At each end of a tile cutter's base stands a support for its guide rail. Both ends use the same part, so 4,000 are needed a year.

Heights are from the base's top, which is 80 mm wide; lengths are from its end. The tile bed begins at 44 mm. The rail is 17.5 × 44.5 mm, on edge, with its centre at 122.5 mm height. It is lowered in from above with the head already on it. An M10 bolt crosses it 17 mm from the end and is locked to the support between two nuts. The welded frame's length may be out by 3 mm. A ridge 18 mm wide and 11 mm high runs along the base's centre, right to the end. Rubber buffers are glued to the face toward the bed. At the front, two M3 screws 20 mm apart, at 38 mm height, hold a sighting lamp that needs some play for levelling.

Snapping a tile pulls the rail up with 1,900 N here.

A channel folded from 4 mm S355 does most of the job: its web gives the buffers a flat face toward the bed, and its two legs hold the bolt. It is 80 mm wide, 40 mm deep and 150 mm high, laser cut, folded and welded to the base. A separate 4 mm shelf, welded in with its top at 95 mm height, ties the legs and the web together under the rail. The bolt bears on both legs with 1,900/(2 × 10 × 4) ≈ 24 MPa.

The web has a 22 mm slot, open at the top, so the rail drops in with 2.25 mm to spare on each side. The slot's floor lies 0.75 mm below the rail, which therefore hangs on its bolt. The bolt holes are lengthened by 3 mm along the rail to take up the frame's error.

A rounded triangular opening at the foot clears the ridge. The lamp's holes are 4 mm for M3 screws, which leaves play for levelling.

The model, in CadQuery:

```python
"""Post. Its origin is on the base's top; POST_SLOT_Z, RAIL_Z and CASE_Z are heights above the floor, 40 mm lower."""

import cadquery as cq

CLEARANCE = {3: 3.4, 3.5: 3.8, 4: 4.5, 5: 5.5, 6: 6.4, 8: 8.4, 10: 10.5}  # holes for screws
BASE_W = 80
BASE_H = 40
PLATE = 4
SIDE = BASE_W / 2
POST_D = 40
POST_H = 150
POST_SLOT = 22
POST_SLOT_Z = 139.5
RAIL_Z = 162.5
RAIL_BOLT_Y = 17
RAIL_SLOT = 3  # under the nuts: takes up the welded frame's error in length
CASE_Z = 52
CASE_SCREW_Z = 26
CASE_SCREW_PITCH = 20
UPRIGHT = (True, False, False)


def channel(width, height, sheet, length):
    """A folded channel that stands on end, its legs toward y = 0; the inside radius is one thickness."""
    inside = (
        cq.Workplane("XY")
        .box(width - 2 * sheet, height - sheet, length, centered=UPRIGHT)
        .edges("|Z and >Y")
        .fillet(sheet)
    )
    return (
        cq.Workplane("XY")
        .box(width, height, length, centered=UPRIGHT)
        .edges("|Z and >Y")
        .fillet(2 * sheet)
        .cut(inside)
    )


post = channel(BASE_W, POST_D, PLATE, POST_H).faces(">Z").edges("<Y").fillet(16)

slot = (
    cq.Workplane("XZ")
    .center(0, POST_SLOT_Z - BASE_H)
    .rect(POST_SLOT, POST_H, centered=(True, False))
    .extrude(-POST_D)
)
ridge = (
    cq.Workplane("XZ")
    .polyline([(-16, -8), (16, -8), (0, 16)])
    .close()
    .extrude(-POST_D)
    .edges("|Y")
    .fillet(3)
)  # clears the ridge
case_screws = (
    cq.Workplane("XZ")
    .center(0, CASE_Z + CASE_SCREW_Z - BASE_H)
    .rarray(CASE_SCREW_PITCH, 1, 2, 1)
    .circle(2)
    .extrude(-POST_D)
)
post = post.cut(slot).cut(ridge).cut(case_screws)
post = (
    post.edges("|Y")
    .edges(cq.selectors.BoxSelector((-POST_SLOT, 0, POST_H - 1), (POST_SLOT, POST_D, POST_H + 1)))
    .fillet(4)
)

rail_slots = (
    cq.Workplane("YZ")
    .center(RAIL_BOLT_Y, RAIL_Z - BASE_H)
    .slot2D(RAIL_SLOT + CLEARANCE[10], CLEARANCE[10])
    .extrude(SIDE, both=True)
)
result = post.cut(rail_slots)
```
